Air at 8 bar bends the arm of a pipe cutter by 90 degrees, and this part holds that air. Inside it runs a chain of hinges, 11 mm above the part's axis, which keeps its length. Measured from the rear end of the 74 mm that bend, the part is gripped behind, back to -14.5 mm, between a 41.85 mm spigot and a collar of 44.95 mm bore with a 48 mm groove at its far end. In front a 41 mm spigot, with a 38.5 mm groove ending near 98 mm, lies under a swaged ferrule of 46 mm bore. The arm must stay in a 60 mm circle, centred 5 mm above its axis. Drain grease and water, 150 a year; aramid cord fabric, 0.5 mm thick, is to be had.

Bent by 90 degrees, the side away from the chain, 36 mm from the hinges, grows by 36 × π/2 = 57 mm. Only soft rubber does that with little force, so it is nitrile of 40 Shore A, which also stands grease.

Bare, it would swell. A ply of cords runs round it and bears 0.8 MPa × 22 mm = 18 N/mm, yet lets it lengthen. The ply is laid between lining and cover on a mandrel and vulcanised in.

The circle allows 50 mm outside, and 3 mm of wall leave a bore of 44 mm for chain and air. Both ends are thinner and end in a bead, outward to 48 mm behind and inward to 38.5 mm in front. The beads lie in the grooves, so the pressure can't draw the rubber out. The rear grip squeezes 2 mm of rubber to 1.55, by about a fifth, which seals it.

The part in build123d (millimetres):

```python
"""Arm sleeve."""

from collections import namedtuple
from build123d import *

ARM_D = 50
SMALL_SPIGOT, SMALL_NECK = 41, 46  # metal under a sleeve's end, and the rubber over it
FERRULE_L = 25
FERRULE_LIP = 2
COLLAR_AT = 1020.5
ARM_AT = 1040
HEAD_AT = 1140
FLANGE_T = 5
ARM_BORE = 44
ARM_NECK = 45
BEAD_D = 48
BEAD_L = 3
INNER_BEAD_D = 38.5
ARM_FLANGE_AT = COLLAR_AT + FLANGE_T


def corners_in(outside, inside=None):
    """Half of a round piece as (radius, z). Rows are (diameter, z) or (diameter, z, chamfer), both lists with z rising."""
    inside = inside or [(0, outside[0][1]), (0, outside[-1][1])]
    rows = [*outside, *inside[::-1]]
    spots = [Vector(row[0] / 2, row[1]) for row in rows]
    corners = []
    for k, (row, spot) in enumerate(zip(rows, spots)):
        beside = (spots[k - 1], spots[(k + 1) % len(spots)])
        corners += [spot + (other - spot).normalized() * row[2] for other in beside] if len(row) > 2 else [spot]
    return [(corner.X, corner.Y) for corner in corners]


def half_section(outside, inside=None):
    return Face(Wire.make_polygon([(r, 0, z) for r, z in corners_in(outside, inside)]))


def ring(d, bore):
    return Face(Wire.make_circle(d / 2), [Wire.make_circle(bore / 2)])


def sawn_tube(d, wall, length):
    with BuildPart() as tube:
        extrude(ring(d, d - 2 * wall), length)
    return tube.part


NECK_L = FERRULE_L - FERRULE_LIP
ARM_HEEL, ARM_TOE = ARM_FLANGE_AT - ARM_AT, HEAD_AT - FERRULE_LIP - ARM_AT  # the arm sleeve's ends, from its rear shoulder
CARCASS_COVER = 2
ARM_SLEEVE_BORE = [(SMALL_SPIGOT, ARM_HEEL), (SMALL_SPIGOT, 1), (ARM_BORE, 4), (ARM_BORE, ARM_TOE - NECK_L - 4), (SMALL_SPIGOT, ARM_TOE - NECK_L - 1),
                   (SMALL_SPIGOT, ARM_TOE - BEAD_L), (INNER_BEAD_D, ARM_TOE - BEAD_L), (INNER_BEAD_D, ARM_TOE)]
Ply = namedtuple("Ply", "d thickness length")
ARM_CORDS = Ply(47.6, 0.5, ARM_TOE - NECK_L - CARCASS_COVER)


def make_ply(ply):
    return sawn_tube(ply.d, ply.thickness, ply.length)


d = ARM_D
neck = SMALL_NECK
inside = ARM_SLEEVE_BORE
plies = [ARM_CORDS]
rear = [(BEAD_D, ARM_HEEL), (BEAD_D, ARM_HEEL + BEAD_L), (ARM_NECK, ARM_HEEL + BEAD_L), (ARM_NECK, 0)]

length, rear = inside[-1][1], rear or [(neck, 0), (neck, NECK_L)]
outside = [*rear, (d, rear[-1][1], 0.6), (d, length - NECK_L, 0.6), (neck, length - NECK_L), (neck, length)]
carcass = [make_ply(ply) for ply in plies]
with BuildPart() as rubber:
    revolve(half_section(outside, inside), Axis.Z)
    add(carcass, mode=Mode.SUBTRACT)

result = rubber.part
```
